The front of a lock's turning plug needs a cover that the user sees, that the key passes through, and that stops the key's shoulders. Measure from the door's outer face, forward. The plug's head is 16.2 mm in diameter with its front at 6.1 mm. Its front edge is rounded to 0.8 mm, and a pocket 0.6 mm deep in its front, from 3.85 mm left to 1.35 mm right of the axis and 3.8 mm up and down from it, leaves room for a lead-in beside the key. Behind the head, from 1.4 to 1.0 mm, it tapers in at 45 degrees to 15.4 mm. A tab on the plug, 2 mm wide with its top at 2.2 mm, sticks out directly below the axis to 8.4 mm radius and fixes the cover's angle. The cover turns inside a 17.5 mm recess whose floor is at 0.4 mm. The key's blade is 2.2 x 8.5 mm, centred 0.9 mm above the axis, and its shoulders span 14 mm. A sprung shutter closes against the cover's inner face. People find the slot by feel in poor light and damp air. We fit 200,000 a year, and the cover must never come off from the front.

Since it is handled, scraped by keys and sometimes damp, the cap is 304 stainless strip, 0.4 mm thick, blanked, drawn and polished. Drawn to 17 mm outside, it fits the plug's head and clears the recess by 0.25 mm all round. The front edge has a 0.8 mm inside radius, two thicknesses, so that the strip draws without tearing.

The slot is 2.5 x 11.2 mm and is pierced after the draw so that it keeps its shape. It leaves 0.15 mm on each side of the blade, and the key's shoulders still land on flat metal beyond both ends. A dish 0.6 mm deep along the slot's left edge guides the tip in by feel.

At assembly the skirt is swaged in by 0.4 mm at 45 degrees behind the plug's head, which holds the cap without any fastener on the front. It ends 0.3 mm above the recess floor. A 2.1 mm notch sits over the tab.

The model, in FreeCAD:

```python
"""Cap."""

import FreeCAD as App
import Part
from FreeCAD import Vector
from math import cos, radians, sin, tan

CAP_D, CAP_Z, CAP_EDGE = 17, 6.5, 1.2
CAP_T = 0.4
SLOT_W, SLOT_L, SLOT_Y = 2.5, 11.2, 0.9
DISH_W, DISH_L, DISH_DEPTH = 5, 7.6, 0.6
SWAGE_Z, SWAGE_IN = 1.4, 0.4  # skirt turned in at 45 degrees behind the plug's head
TAB_W = 2
TAB_TOP = 2.2
PLAY = 0.2  # the notch is half of this wider than the plug's tab, and ends as much above it


def ball_radius(width, depth):
    """Of the punch that sinks a round dent."""
    return ((width / 2) ** 2 + depth ** 2) / (2 * depth)


def cap_form(inset, skirt):
    """The cap's outside (inset 0) or inside (inset CAP_T) as a solid; skirt: the outline's corners below the rounded edge."""
    r, top = CAP_D / 2 - inset, CAP_Z - inset
    edge = CAP_EDGE - inset
    crown = Part.LineSegment(Vector(0, 0, top), Vector(r - edge, 0, top))
    rounding = Part.Arc(
        Vector(r - edge, 0, top),
        Vector(r - edge + edge * cos(radians(45)), 0, top - edge + edge * sin(radians(45))),
        Vector(r, 0, top - edge),
    )
    corners = [(r, top - edge), *skirt, (0, skirt[-1][1]), (0, top)]
    sides = Part.makePolygon([Vector(x, 0, z) for x, z in corners])
    outline = Part.Wire([crown.toShape(), rounding.toShape(), *sides.Edges])
    form = Part.Face(outline).revolve(Vector(0, 0, 0), Vector(0, 0, 1), 360)

    lift = ball_radius(DISH_W, DISH_DEPTH) - DISH_DEPTH
    x = -SLOT_W / 2
    start, end = Vector(x, -DISH_L / 2, top), Vector(x, DISH_L / 2, top)
    bottom = Part.Arc(start, Vector(x, 0, top - DISH_DEPTH), end)
    sides = Part.makePolygon([
        end,
        Vector(x, DISH_L / 2, top + lift),
        Vector(x, -DISH_L / 2, top + lift),
        start,
    ])
    outline = Part.Wire([bottom.toShape(), *sides.Edges])
    # dish that leads the key in
    dish = Part.Face(outline).revolve(Vector(x, 0, top + lift), Vector(0, 1, 0), 360)
    return form.cut(dish)


r, inner, heel = CAP_D / 2, CAP_D / 2 - CAP_T, CAP_T * tan(radians(22.5))
rim = (inner - SWAGE_IN + CAP_T * cos(radians(45)), SWAGE_Z - SWAGE_IN - CAP_T * sin(radians(45)))
outside = [(r, SWAGE_Z - heel), rim]
inside = [(inner, SWAGE_Z), (inner - SWAGE_IN, SWAGE_Z - SWAGE_IN), rim]

slot = Part.makeBox(
    SLOT_W, SLOT_L, 2 * CAP_EDGE,
    Vector(-SLOT_W / 2, SLOT_Y - SLOT_L / 2, CAP_Z - CAP_EDGE),
)
# notch for the plug's tab
notch_w = TAB_W + PLAY / 2
notch = Part.makeBox(notch_w, 3, 3, Vector(-notch_w / 2, -r - 3 / 2, TAB_TOP + PLAY / 2 - 3))

result = cap_form(0, outside).cut(cap_form(CAP_T, inside)).cut(slot).cut(notch).removeSplitter()
Part.show(result)
```
